- The paint-closing end of a spray gun's needle. It also carries a resistor and the charging wire.
- Datum: the sealing edge of the plastic fluid tip, a 1.8 mm bore; distances run backward.
- Around it: a 6 mm paint chamber that must stay open to flow.
- Inside: a resistor of 2 x 15 mm with a 0.6 mm wire standing 21 mm out of its front. The wire's point belongs 17.4 mm ahead of the datum. A conductive pad, 1.8 x 2.4 mm, lies behind the resistor.
- Behind: a steel needle, 3 mm, joining at 28.1. Its M2.5 end reaches 7.5 mm into this piece, and its 15 degree taper ends at the joint.
- Closing spring 22 to 32 N; travel 2.4 mm.
- No paint may reach the resistor, which is at up to 98 kV.
- Solvent-borne paint at 6 bar.

A plastic tip seals on a plastic seat with little force and insulates the resistor, so this is turned acetal rod. A cone of 30 degrees a side closes on the 1.8 mm edge; its nose is 1.6 mm, so it enters by under 0.2 mm.

The wire's length fixes the resistor's front at 21 - 17.4 = 3.6 mm behind the edge. From there a 2.05 mm bore runs back, and ahead of it only a 0.6 mm hole continues, which fits the wire closely. Resistor and wire therefore drop in from behind and stop on the shoulder. The room is filled with grease, and the steel needle's taper closes its rear mouth. Along the wire only the close fit and the grease keep paint out, which is to be tested at 6 bar.

The outside is 4.2 mm. That leaves 1.1 mm of wall round the resistor and 0.85 round the thread, and still 14 mm2 of paint passage in the 6 mm chamber. The spring's 32 N on the 9 mm2 at the thread is under 4 MPa.

The model, in build123d:

```python
"""Front needle. z runs backward along its axis; the fluid tip's sealing edge, the brief's datum, is at z = -42.6."""

import math
from collections import namedtuple
from build123d import *

TIP_SEAT_Z = -42.6
TIP_BORE = 1.8
NEEDLE_JOINT = -14.5
NEEDLE_D = 3
NEEDLE_RESISTOR_D = 2
NEEDLE_RESISTOR_Z = -39
FIT = 0.05  # added to the resistor's diameter for its bore
Turned = namedtuple("Turned", "outer inner", defaults=[()])  # points (diameter, z) or (diameter, z, chamfer), z rising


def sin(angle):
    return math.sin(math.radians(angle))


def cos(angle):
    return math.cos(math.radians(angle))


def tan(angle):
    return math.tan(math.radians(angle))


def point_of(d, angle=118):
    """Height of a drill's point."""
    return d / 2 * cos(angle / 2) / sin(angle / 2)


def chamfered(piece):
    """Outer and inner line of a turned piece with their chamfers."""
    inner = list(piece.inner) or [(0, piece.outer[0][1]), (0, piece.outer[-1][1])]
    loop, lines = [*piece.outer, *inner[::-1]], ([], [])
    for k, corner in enumerate(loop):
        here, size = Vector(corner[0] / 2, corner[1]), corner[2] if len(corner) > 2 else 0
        sides = [Vector(p[0] / 2, p[1]) for p in (loop[k - 1], loop[(k + 1) % len(loop)])]
        for p in [here + (side - here).normalized() * size for side in sides] if size else [here]:
            lines[k >= len(piece.outer)].append((round(2 * p.X, 4), round(p.Y, 4)))
    return lines[0], lines[1][::-1]


def half_section(piece, plane=Plane.XY):
    outer, inner = chamfered(piece)
    corners = list(dict.fromkeys((d / 2, z) for d, z in outer + inner[::-1]))
    with BuildSketch(Plane(plane.origin, plane.x_dir, -plane.y_dir)) as section:
        Polygon(*corners, align=None)
    return section.sketch


def turn(piece, plane=Plane.XY, mode=Mode.ADD):
    revolve(half_section(piece, plane), Axis(plane.origin, plane.z_dir), mode=mode)


NEEDLE_TIP = NEEDLE_JOINT - 7.5
NEEDLE_THREAD = (2.5, 0.45)
NEEDLE_TAPER = 15


def on_needle_taper(d):
    return d, NEEDLE_JOINT - (NEEDLE_D - d) / 2 / tan(NEEDLE_TAPER)


NEEDLE_CONE, FRONT_NEEDLE_D, FRONT_NEEDLE_BORE = 30, 4.2, NEEDLE_RESISTOR_D + FIT
ELECTRODE_D = 0.6
NEEDLE_NOSE = TIP_SEAT_Z - 0.1 / tan(NEEDLE_CONE)
FRONT_NEEDLE = Turned(
    [(TIP_BORE - 0.2, NEEDLE_NOSE), (FRONT_NEEDLE_D, TIP_SEAT_Z + (FRONT_NEEDLE_D - TIP_BORE) / 2 / tan(NEEDLE_CONE)), (FRONT_NEEDLE_D, NEEDLE_JOINT, 0.2)],
    [(ELECTRODE_D, NEEDLE_NOSE), (ELECTRODE_D, NEEDLE_RESISTOR_Z - point_of(FRONT_NEEDLE_BORE - ELECTRODE_D)), (FRONT_NEEDLE_BORE, NEEDLE_RESISTOR_Z), (FRONT_NEEDLE_BORE, NEEDLE_TIP - 1),
     (NEEDLE_THREAD[0], NEEDLE_TIP - 1), on_needle_taper(NEEDLE_THREAD[0]), (NEEDLE_D, NEEDLE_JOINT)],
)

with BuildPart() as needle:
    turn(FRONT_NEEDLE)

result = needle.part
```
